- Upper half of the clamp that holds a welding torch's neck on a robot.
- Datum: the neck's axis. The neck is 15.9 mm across and straight through the clamp.
- The lower half is 30 mm long and 32 mm wide, with its top face 1 mm below the axis. It has four M4 threads, 16 mm apart along the neck and 24 mm across.
- The neck must not turn when the wire tip, 50 mm off the axis, is bumped with 100 N.
- It comes off each time the torch is changed.
- Warm, with spatter; the torch is live, and so may this part be.
- 3,000 a year.

The cap has to squeeze the neck, never the lower half. So it starts 1 mm above the axis, which leaves a 2 mm gap between the halves, and a neck at the small end of its tolerance is still gripped.

At about 2 kN a screw, the four M4 press with 8 kN. Friction on both sides of the neck then holds 0.15 × 16,000 × 0.00795 = 19 N·m, against 5 N·m from the bump.

Over the neck the cap is 7 mm thick. Bending between the screws gives about 130 MPa there, half the yield of 6061-T6. That alloy is light at the end of the arm and mills quickly from bar; the cap is tumbled.

The plan is 30 × 32 mm, flush with the lower half, with 2 mm corners. The 4.5 mm holes run straight through, with the heads on top where a key reaches them with the torch in place.

CAD program (CadQuery, mm):

```python
"""Torch cap."""

import cadquery as cq

CLEAR = {3: 3.4, 4: 4.5, 5: 5.5, 6: 6.6, 8: 9, 10: 11, 12: 13.5}
NECK_D = 15.9
TORCH_ARM_T, CLAMP_L, CAP_H, SLIT = 32, 30, 15, 2

neck = cq.Workplane("YZ").circle(NECK_D / 2).extrude(CLAMP_L, both=True)

cap = (
    cq.Workplane("XY", origin=(0, 0, SLIT / 2))
    .rect(CLAMP_L, TORCH_ARM_T)
    .extrude(CAP_H - SLIT / 2)
    .edges("|Z")
    .fillet(2)
    .cut(neck)
    .faces(">Z")
    .workplane(origin=(0, 0, CAP_H))
    .rarray(16, 24, 2, 2)
    .hole(CLEAR[4])
)

result = cap
```
